A V-shaped work support is raised and lowered by a vertical M4 screw that turns but doesn't travel. This piece joins the support to that screw. Datum: the screw's axis, at the height where the support's hole crosses it.

- The support's end face is 6.2 mm from the screw axis. It has a horizontal hole, 7.5 in diameter and 7 deep, pointing at the axis.
- The piece travels in a vertical slot 8 wide, whose end wall is 5 mm beyond the axis.
- Load: up to 50 N along the screw, including the support's own weight.
- The screw is stainless, greased twice a year, and turned by hand for each new type of work.
- 120 a year are needed.

A round pin with a cross thread suits both the drilled hole and the narrow slot. It is turned from brass C360, which cuts cleanly and runs well against a stainless screw.

The diameter is 7.4: 0.1 less than the hole, which leaves a film for retaining compound, and 0.6 less than the slot. If the compound sets with the screw in place, the thread lines itself up.

The length is 17. From the hole's floor, 13.2 mm from the screw axis, the pin passes the axis by 3.8 mm and stops 1.2 mm short of the wall. The M4 thread goes straight through and has at least 6 mm of engagement.

At the support's face 50 N x 6.2 mm bends the pin with 310 N mm, or about 8 MPa. Both ends have a 0.3 mm chamfer for entry.

The model, in CadQuery:

```python
"""Jack nut."""

import cadquery as cq

CARRIAGE_BACK = 67
GUIDE_DEPTH = 13
JACK_Y = 48
JACK_NUT_L = 17
JACK_HOLE_D = 7.5
JACK_HOLE_L = 7
TONGUE_L = GUIDE_DEPTH - 0.2


def make_jack_nut():
    """A barrel nut that stands out of the V-plate's tongue along z; the origin is on its cross thread."""
    root = JACK_Y - (CARRIAGE_BACK - TONGUE_L + JACK_HOLE_L)
    nut = (
        cq.Workplane("XY", origin=(0, 0, root))
        .circle((JACK_HOLE_D - 0.1) / 2)
        .extrude(JACK_NUT_L)
        .edges("%CIRCLE")
        .chamfer(0.3)
    )
    cross_bore = cq.Workplane("YZ").circle(4 / 2).extrude(JACK_HOLE_D / 2, both=True)
    return nut.cut(cross_bore)


result = make_jack_nut()
```
